This part hangs a press screw's bearings from a load cell. All thrust, 50 kN upward and 66 at peak, must go through the cell. Depths count down from the cell's hub face.

- Hub: 74 across, 48 bore, eight M6 on a 62 circle from 22.5°, 6 mm dowel at 135°.
- Round the hub lies a thin measuring web that must stay free; the room there is 94 across down to 12, then the tube's 100.2 bore.
- Shaft seal 50 x 7: depth 7 to 14, on a 38 shaft.
- Locknut, 58 across, turns between 16 and 30.
- Bearings, 90 across: 30 to 118.
- A cap with M92 x 1.5 closes the bottom, its thread ending at 120.
- Grease gun reaches in at depth 54, 202.5°.

The locknut is set before this part goes on. Yearly: 300.

Because the locknut is set in the open, the sleeve is a cup that slips over the finished bearing stack and is shut from below. I turn it from 42CrMo4. Bearing seat, shoulder, seal seat and thread come from one chucking.

It is 99 mm across: 4.5 mm of wall round the bearings and 0.6 mm clear of the tube, so no thrust leaks past the cell. At the top it narrows to 90 mm, 2 mm clear of the cell's recess. Only a boss 74 across and 4 mm high touches the hub, which keeps the web free. A 47.98 mm pilot centres it.

The 10 mm floor at the boss's edge sees 66,000 / (π × 74 × 10) = 28 MPa in shear. The 3 mm grease hole has a cone for the gun, and the dowel keeps it facing the port.

The model, in CadQuery:

```python
"""Bearing sleeve. Its dowel turns the grease hole to the tube's port, whose middle lies 4 mm lower.

z counts up from the open lower end; the cell's hub face lies at z = 128, so a depth in the brief is 128 - z.
Only STACK_Z, SPACER_Z, STACK_TOP, SEAL_Z and SLEEVE_Z count from the press's mounting face.
"""

from math import cos, dist, radians, sin, tan
import cadquery as cq

LOCATE = 0.02  # play of the registers that set the screw's bearings in line
EDGE = 0.5  # lead-in chamfer
RELIEF = 4  # width of a thread's relief groove
DOWEL_D = 6
DOWEL_L = 16
DOWEL_ANGLE = 135
BOLTS = 8
BOLT_START = 22.5
PORT_ANGLE = 202.5
GREASE_HOLE = 3
NOZZLE_SEAT = 6
BEARING_D = 90
BEARING_W = 20
SPACER_W = 8
STACK_Z = 476
SPACER_Z, STACK_TOP = STACK_Z + 3 * BEARING_W, STACK_Z + 4 * BEARING_W + SPACER_W
OUTER_SHOULDER = 74
SLEEVE_D, SLEEVE_L, SLEEVE_THREAD, SLEEVE_THREAD_L = 99, 128, 92, 8  # a cup that goes over the locked bearings; it hangs on the load cell, clear of the tube
SLEEVE_NECK_D, SLEEVE_NECK_L, SLEEVE_BOSS_L, SLEEVE_ROOM = 90, 14, 4, 16
CAP_NOSE_L = 2
SLEEVE_Z = STACK_Z - CAP_NOSE_L - SLEEVE_THREAD_L
SEAL_D = 50
SEAL_W = 7
SHAFT_CLEAR = 40
SEAL_Z = STACK_TOP + SLEEVE_ROOM
HUB_D = 74
HUB_CIRCLE = 62
HUB_BORE = 48
HUB_PILOT_L = 5


def corners(outside, inside):
    """The (radius, z) corners of a turned piece. Both lists rise in z and hold (diameter, z) or (diameter, z, chamfer)."""
    ring = [(c[0] / 2, *c[1:]) for c in [*outside, *inside[::-1]]]
    points = []
    for before, here, after in zip(ring[-1:] + ring, ring, ring[1:] + ring[:1]):
        if len(here) == 2:
            points.append(here)
            continue
        for other in (before, after):
            part = here[2] / dist(here[:2], other[:2])
            points.append((here[0] + (other[0] - here[0]) * part, here[1] + (other[1] - here[1]) * part))
    return points


def turned(outside, inside):
    """A turned piece: half its section, revolved about Z."""
    return cq.Workplane("XZ").polyline(corners(outside, inside)).close().revolve(360, (0, 0, 0), (0, 1, 0))


def step(d, z0, z1, lower=0, upper=0):
    """A length of one diameter, with a chamfer at either end."""
    return [(d, z0, lower) if lower else (d, z0), (d, z1, upper) if upper else (d, z1)]


def point_of(d):
    """The length of a twist drill's point."""
    return d / 2 / tan(radians(59))


def drilled(d, depth):
    """What a twist drill takes out, down from z = 0."""
    return turned([(0, -depth - point_of(d)), (d, -depth), (d, 0)], [(0, 0)])


def tapped(d, depth):
    """A countersunk tapped through hole, down from z = 0."""
    return turned([(0, -depth), (d, -depth), (d, -EDGE), (d + 2 * EDGE, 0)], [(0, 0)])


def grease_hole(depth):
    """With the cone that seats the gun's nozzle, down from z = 0."""
    return turned([(0, -depth), *step(GREASE_HOLE, -depth, (GREASE_HOLE - NOZZLE_SEAT) / 2), (NOZZLE_SEAT, 0)], [(0, 0)])


def polar(r, angle, z=0):
    return (r * cos(radians(angle)), r * sin(radians(angle)), z)


def radial(angle, r, z):
    """A place on a round skin: its Z points outward and its X along the axis."""
    return cq.Plane(origin=polar(r, angle, z), xDir=(0, 0, 1), normal=polar(1, angle)).location


def circle_of(d, count, start=0):
    return [polar(d / 2, start + 360 * k / count)[:2] for k in range(count)]


SLEEVE_FLOOR, SLEEVE_SEAL, SLEEVE_FEED = STACK_TOP - SLEEVE_Z, SEAL_Z - SLEEVE_Z, SPACER_Z + SPACER_W / 2 - SLEEVE_Z
SLEEVE_TOP = SLEEVE_L + HUB_PILOT_L
SLEEVE = (
    [*step(SLEEVE_D, 0, SLEEVE_L - SLEEVE_NECK_L, 1, EDGE), *step(SLEEVE_NECK_D, SLEEVE_L - SLEEVE_NECK_L, SLEEVE_L - SLEEVE_BOSS_L, upper=1),
     *step(HUB_D, SLEEVE_L - SLEEVE_BOSS_L, SLEEVE_L, upper=EDGE), *step(HUB_BORE - LOCATE, SLEEVE_L, SLEEVE_TOP, upper=EDGE)],
    [*step(SLEEVE_THREAD, 0, SLEEVE_THREAD_L, lower=EDGE), *step(SLEEVE_THREAD + 0.5, SLEEVE_THREAD_L, SLEEVE_THREAD_L + RELIEF),
     *step(BEARING_D, SLEEVE_THREAD_L + RELIEF, SLEEVE_FLOOR), *step(OUTER_SHOULDER, SLEEVE_FLOOR, SLEEVE_SEAL),
     *step(SEAL_D, SLEEVE_SEAL, SLEEVE_SEAL + SEAL_W, lower=EDGE), *step(SHAFT_CLEAR, SLEEVE_SEAL + SEAL_W, SLEEVE_TOP, upper=EDGE)])
HUB_PLACES = circle_of(HUB_CIRCLE, BOLTS, BOLT_START)
HUB_DOWEL = polar(HUB_CIRCLE / 2, DOWEL_ANGLE, SLEEVE_L)
DOWEL_DEPTH = DOWEL_L / 2 + 2

hub_thread = tapped(6, SLEEVE_L - SLEEVE_SEAL + 1).val()
hub_threads = (
    cq.Workplane("XY", origin=(0, 0, SLEEVE_L))
    .pushPoints(HUB_PLACES)
    .eachpoint(lambda place: hub_thread.moved(place), useLocalCoordinates=True)
)
grease_port = grease_hole(6).val().moved(radial(PORT_ANGLE, SLEEVE_D / 2, SLEEVE_FEED))

result = (
    turned(*SLEEVE)
    .cut(hub_threads)
    .cut(drilled(DOWEL_D, DOWEL_DEPTH).translate(HUB_DOWEL))
    .cut(cq.Workplane(obj=grease_port))
)
```
